- Job: cushion between a fixed steel post and a steel dog at each end of a robot base's swing.
- Datum: the swing axis and the post's top edge. The post's flat face lies 9 mm off a plane through the axis, from 137 to 180 mm out, and runs 42 mm down.
- The dog's striking face is parallel to its own radial centre line and 18 mm off it. From 128 to 158 mm out it reaches 11 mm below the post's top, and farther out 7 mm.
- At the working limit the two centre lines are 15° apart. The cushion must be clear there and touched within the next 2°.
- Load: the drive pushes up to 1,850 N m. In a full-speed run-in the post bends, at up to 40 kN; post and cushion are then renewed.
- Indoors, with metal dust, oil and coolant splash.
- 600 a year.

The dog meets the post at an angle, so a flat pad would be struck on one edge. I make the pad a wedge of 14°: contact comes with the centre lines about 13.5° apart, and the faces then meet almost square.

It is 20 × 20 mm and 8 mm thick in the middle, 5.5 mm toward the axis and 10.5 mm outside. Centred 148 mm out, it stays nearly 4 mm clear at the working limit.

The drive's push is 1,850 / 0.148 = 12.5 kN. On the 20 × 11 mm that the dog covers this is 57 MPa, too much for a pad this thin to carry as a spring. The pad therefore only softens the touch and is squeezed thin under full push; the post takes the energy.

Polyurethane stands oil and abrasion better than natural rubber. One straight and one slanted cut from square bar make it, with no mould to pay for.

CAD program (CadQuery, mm):

```python
"""Buffer. The origin is the middle of its back, which is glued to the post's flat face, 148 mm out from the swing axis and 10 mm below the post's top edge.
x points away from the swing axis, y runs along the post's height, and z points from the post toward the dog."""

import math
import cadquery as cq

BUFFER_SIDE, BUFFER, BUFFER_WEDGE = 20, 8, 14  # the wedge's angle turns its face square to the blow

half = BUFFER_SIDE / 2
rise = half * math.tan(math.radians(BUFFER_WEDGE))

result = (
    cq.Workplane("XZ")
    .polyline([(-half, 0), (half, 0), (half, BUFFER + rise), (-half, BUFFER - rise)])
    .close()
    .extrude(half, both=True)
)
```
